A drive pinion slides onto a 40 mm shaft and must be held up against the shaft's collar. Its lower face has a recess 62 mm in diameter and 5 mm deep around the bore; the shaft ends 2 mm above the recess floor and has an M16 thread 36 mm deep. The teeth push the pinion along the shaft with up to 3.4 kN, reversing at every start and stop, in oil and fine chips, and 100 of these retainers are needed a year.

The shaft ends 2 mm inside the bore, so a flat disc under an M16 screw bears on the pinion alone and pulls it against the collar. No spacer is needed.

The disc is turned from C45 bar and blackened. Its 56 mm diameter drops into the 62 mm recess with 3 mm to spare all round and covers the 40 mm bore by 8 mm. The hole is 17.5 mm. Both faces have 1 mm chamfers at the rim.

The screw's pull must stay above the 3.4 kN thrust. At 20 kN, the 10 mm disc bends between the screw head and the recess floor with about 130 MPa. A full M16 preload would load it several times higher, so the screw's tightening torque has to be limited to 50 N m, which gives just under 20 kN at a friction of 0.12. A pull this light may not keep the screw from working loose under the reversing thrust, so it goes in with thread-locking fluid on degreased threads.

CAD program (CadQuery, mm):

```python
"""End disc. Draws the pinion against the shaft's collar."""

import cadquery as cq

DISC_D, DISC_T = 56, 10
CLEAR = {4: 4.5, 6: 6.6, 8: 9, 10: 11, 12: 13.5, 16: 17.5, 20: 22}

disc = (
    cq.Workplane("XY")
    .circle(DISC_D / 2)
    .extrude(DISC_T)
    .edges("%CIRCLE")
    .chamfer(1)
    .faces(">Z")
    .workplane()
    .hole(CLEAR[16])
)

result = disc
```
